- The job: close the front of a 50 mm air cylinder, and guide and seal its 20 mm rod.
- Positions run inward from the face that bears on the retaining ring.
- Barrel seat: 50.6 bore, with an entry chamfer that ends at 0.95 and a 30° cone down to 50 starting at 3.6. The barrel's end face is at −4.
- It houses a bush 23 across and 10 long, a rod seal for a groove 26 by 3.6 with a 24 mm wiper opening, and an O-ring of 48 bore and 1.5 cord.
- A rubber bumper with a 28 bore clips on. The piston stops against it at 6.5, and has a pocket there 30 across and 2.7 deep.
- Loads: 2.0 kN along the rod; up to an estimated 2.4 kN sideways on the bush.
- Chips and coolant outside. 3,000 a year.

The bush and seal need more length than a 4 mm flange gives, so the cover grows both ways. Outside, a 33 mm boss reaches −7.5 and holds the seal, where its lip wipes off chips before they reach the bush. Inside, a nose 29.1 across reaches 8.0, so the bush is seated over its whole 10 mm and its side load has metal behind it. At full stroke the nose enters the piston's pocket by 1.5 and keeps 1.2 clear of its floor.

A 0.9 mm shoulder between seal and bush gives the press something to push against. The flange carries the O-ring groove and the cone. A collar flaring from 28 to 29.1 holds the bumper.

I turn it from 6061-T6 bar, with the rim, bush seat and seal groove in one chucking, because the rod must run true to the bore.

CAD program (build123d, mm):

```python
"""Rod cover."""

from math import radians, tan
from build123d import *

BORE = 50
RUNNING = 0.05  # off the cover's diameter, so that it slides into its seat
EDGE_BREAK = 0.3
ANODISE = 0.03
ENTRY_ANGLE = 30
SEAT_D = 50.6  # lets the 50 piston pass
COVER_D = SEAT_D - RUNNING - ANODISE
FLANGE_T = 4
SEAT_STEP = (SEAT_D - BORE) / 2
SEAT_CONE = SEAT_STEP / tan(radians(ENTRY_ANGLE))
BOSS_D = 33
BOSS_H = 7.5
BOSS_EDGE_R = 1
BOSS_ROOT_R = 0.5
RING_GROOVE_D = 48.2
RING_GROOVE_W = 2
RING_GROOVE_Z = 1.2  # keeps the O-ring past the seat's entry
BUMPER_BORE = 28
BUMPER_TAPER = 20
BUMPER_FLARE = 2 * tan(radians(BUMPER_TAPER))  # of the diameter, for each mm along
COLLAR_H = 1.5
COLLAR_D = BUMPER_BORE + COLLAR_H * BUMPER_FLARE
COVER_T = FLANGE_T + COLLAR_H
WIPER_D = 24
GLAND_LIP = 1
GLAND_D = 26
GLAND_W = 3.6
GLAND_Z = GLAND_LIP - BOSS_H
THROAT_D = 20.5
THROAT_L = 0.9  # the shoulder that the bush is pressed against
BUSH_D = 23
BUSH_L = 10
BUSH_Z = GLAND_Z + GLAND_W + THROAT_L
NOSE_Z = BUSH_Z + BUSH_L
FROM_MIN_Z = (Align.CENTER, Align.CENTER, Align.MIN)


def disc(d, z=0, bore=0):
    """Sketch of a circle or ring about the z axis."""
    with BuildSketch(Plane.XY.offset(z)) as outline:
        Circle(d / 2)
        if bore:
            Circle(bore / 2, mode=Mode.SUBTRACT)
    return outline.sketch


def rims(piece, d, *places, axis=Axis.Z):
    """The round edges of diameter d at these places along the axis."""
    round_edges = piece.edges().filter_by(GeomType.CIRCLE)
    return [e for e in round_edges if abs(2 * e.radius - d) < 0.001 and any(abs(e.arc_center.dot(axis.direction) - p) < 0.001 for p in places)]


def cover_blank(boss_h):
    """The cover before its nose and bores. The circlip bears on z = 0, and +z points at the piston."""
    with BuildPart() as cover:
        extrude(disc(COVER_D), FLANGE_T)
        chamfer(rims(cover, COVER_D, FLANGE_T), SEAT_STEP, SEAT_CONE, reference=cover.faces().sort_by(Axis.Z)[-1])
        with Locations((0, 0, FLANGE_T)):
            Cone(BUMPER_BORE / 2, COLLAR_D / 2, COLLAR_H, align=FROM_MIN_Z)
        extrude(disc(BOSS_D), -boss_h)
        extrude(disc(COVER_D, RING_GROOVE_Z, RING_GROOVE_D), RING_GROOVE_W, mode=Mode.SUBTRACT)
        fillet(rims(cover, BOSS_D, -boss_h), BOSS_EDGE_R)
        fillet(rims(cover, BOSS_D, 0), BOSS_ROOT_R)
    return cover.part


with BuildPart() as cover:
    add(cover_blank(BOSS_H))
    extrude(disc(COLLAR_D, COVER_T), NOSE_Z - COVER_T)
    Hole(THROAT_D / 2)
    extrude(disc(WIPER_D, -BOSS_H), GLAND_LIP, mode=Mode.SUBTRACT)
    extrude(disc(GLAND_D, GLAND_Z), GLAND_W, mode=Mode.SUBTRACT)
    extrude(disc(BUSH_D, BUSH_Z), BUSH_L, mode=Mode.SUBTRACT)  # H7 seat for an ISO 3547 bush
    chamfer(rims(cover, BUSH_D, NOSE_Z) + rims(cover, COLLAR_D, NOSE_Z) + rims(cover, WIPER_D, -BOSS_H), EDGE_BREAK)

result = cover.part
```
